This plate closes the rear end of a welded transfer cart and gives access to two motor controllers behind it. Positions are seen from behind: x from the centre line, z above the floor.
- It fits between skirts 1,448 mm apart, from their lower edge at z = 230 to the deck's underside at z = 790, and is welded to them.
- Two girders end on its inner face, at x = 380 to 500 on each side, above z = 590.
- The controllers and the cable clips below them fill x = ±270, z = 415 to 595. Hands and tools must reach them; a loose cover will be made to suit.
- Two lamps: M4 screws at x = ±510, z = 460 and 556; lead holes of 12 mm at z = 508.
- Sensor: M4 at x = -24, z = 664 and 692; 12 mm lead hole at x = 0, z = 666. Its hood: M4 at x = ±47, z = 654 and 696.
- 60 a year.

One flat S235 plate does the whole job: 1,448 x 560 mm and 6 mm thick, laser-cut and then tapped. Six millimetres gives M4 and M6 screws a full thread, so nothing behind the plate needs a nut that nobody could reach later.

The hatchway is 660 x 320 mm, from z = 290 to 610. That leaves 60 mm beside the controllers and 125 mm below them for hands. Its sides at x = ±330 stay inside the girders, and so do the cover's outer screws at ±345, 35 mm from the girder faces. Corners of 50 mm radius keep the opening from starting cracks. Eight M6 holes, four above and four below, lie 15 mm outside the opening. The lead holes for lamps and sensor are cut with the outline; the tapped holes are drilled.

The part in CadQuery (millimetres):

```python
"""Rear plate, drawn flat as seen from behind: y is the height above the floor (the brief's z), and the outer face lies at z = 6."""

import cadquery as cq

deck_w = 1500
deck_h = 800
deck_t = 10
overhang = 20
under = deck_h - deck_t
body_w = deck_w - 2 * overhang
skirt_t = 6
skirt_end = 230
hatchway_w = 660
hatchway_top = 610
hatchway_r = 50
hatch_lap = 30
rear_hatchway_low = 290
sheet_t, bend_r = 2, 2
hood_h = 64
hood_top = 710
hood_pitch = (94, 42)
hood_flange_h = hood_h - 2 * sheet_t - bend_r
hood_z = hood_top - hood_h / 2
hood_screws = [(x * hood_pitch[0] / 2, (hood_flange_h - hood_h) / 2 + y * hood_pitch[1] / 2) for x in (-1, 1) for y in (-1, 1)]
sensor_lead = -12
bracket_screw_x = -24
bracket_pitch = 28
lamp_y = 510
lamp_z = 508
lamp_pitch = 96
lead_hole = 12


def grid(x_pitch, y_pitch):
    return [(x * x_pitch / 2, y * y_pitch / 2) for x in (-1, 1) for y in (-1, 1)]


rear_hatch_screws = [(x * (hatchway_w + hatch_lap) / 2, z) for x in (-1, -1 / 3, 1 / 3, 1) for z in (rear_hatchway_low - hatch_lap / 2, hatchway_top + hatch_lap / 2)]
end_taps = ([(x, hood_z + y) for x, y in hood_screws] + [(bracket_screw_x, hood_z + k * bracket_pitch / 2) for k in (-1, 1)]
            + [(x, lamp_z + y) for x, y in grid(2 * lamp_y, lamp_pitch)])
end_leads = [(-lamp_y, lamp_z), (0, hood_z + sensor_lead), (lamp_y, lamp_z)]


def make_end_plate():
    return (
        cq.Workplane("XY", origin=(0, (under + skirt_end) / 2, 0))
        .rect(body_w - 2 * skirt_t, under - skirt_end)
        .extrude(skirt_t)
        .faces(">Z")
        .workplane(origin=(0, 0, 0))
        .pushPoints(end_leads)
        .hole(lead_hole)
        .pushPoints(end_taps)
        .hole(4)
    )


hatchway = (
    cq.Workplane("XY", origin=(0, rear_hatchway_low, 0))
    .box(hatchway_w, hatchway_top - rear_hatchway_low, skirt_t, centered=(True, False, False))
    .edges("|Z")
    .fillet(hatchway_r)
)

plate = (
    make_end_plate()
    .cut(hatchway)
    .faces(">Z")
    .workplane(origin=(0, 0, 0))
    .pushPoints(rear_hatch_screws)
    .hole(6)
)

result = plate
```
